The work in our laser cutter lies on 41 loose slats, which lift out for cleaning. Sliding a board on or off drags them lengthwise, and something has to hold them. One piece is needed at the front of the bed and one at the rear, 600 a year.

Take y = 0 at the outer face of the bed's end tube and z = 0 at its top. A steel comb, 2 mm thick and 1,412 mm long, is welded to that face from z = -14 to 14. Its notches reach down to z = -1. The slats are 25 mm high, rest at z = 0, and pass through the comb to y = 10. Their top edges carry the work, and boards must slide over freely. Each slat needs about 1 mm of play at either end.

Dragging 50 kg of work gives about 150 N in all. There is 40 mm of free space outside the tube. Dust and warm fumes are always present.

The slats have to be stopped at their ends, yet still lift straight out. An upright wall just beyond them does both, so the piece is an angle, laser-cut and folded from 1.5 mm DC01, welded to the comb and powder-coated with the bed.

Its ledge meets the comb between z = -6 and -4.5. There the comb is solid, because the notches end at z = -1. The ledge also stays 4.5 mm below the slats, so they rest only on the tube.

The wall's inner face is at y = 11, which gives the 1 mm of play. It rises to z = 14, covering more than half of each slat's end but staying 11 mm below the work.

The angle is as long as the comb, 1,412 mm, so one piece serves all 41 slats. If the whole 150 N pressed on the top edge over only 100 mm of length, the bend would see about 77 MPa.

The model, in FreeCAD:

```python
"""Slat stop."""

import math
import FreeCAD as App
import Part
from FreeCAD import Vector

T = 1.5  # sheet steel; every bend has an inside radius of one thickness
BED_L = 900
SLAT_L = 920
COMB_L, COMB_T, SLAT_PLAY = 1412, 2, 1


def make_slat_stop():
    """An angle outside each comb, which keeps the slats from sliding lengthwise."""
    outside = (SLAT_L - BED_L) / 2 + SLAT_PLAY + T
    bottom, top = -6, 14
    x = -COMB_L / 2
    # centre of the bend
    y, z = outside - 2 * T, bottom + 2 * T

    def bend_middle(radius):
        return Vector(x, y + radius * math.sqrt(0.5), z - radius * math.sqrt(0.5))

    outer_start, outer_end = Vector(x, y, bottom), Vector(x, outside, z)
    inner_start, inner_end = Vector(x, outside - T, z), Vector(x, y, bottom + T)
    outer_bend = Part.Arc(outer_start, bend_middle(2 * T), outer_end).toShape()
    inner_bend = Part.Arc(inner_start, bend_middle(T), inner_end).toShape()
    upright = Part.makePolygon([outer_end, Vector(x, outside, top), Vector(x, outside - T, top), inner_start])
    foot = Part.makePolygon([inner_end, Vector(x, COMB_T, bottom + T), Vector(x, COMB_T, bottom), outer_start])

    section = Part.Wire([outer_bend] + upright.Edges + [inner_bend] + foot.Edges)
    return Part.Face(section).extrude(Vector(COMB_L, 0, 0))


result = make_slat_stop()
Part.show(result)
```
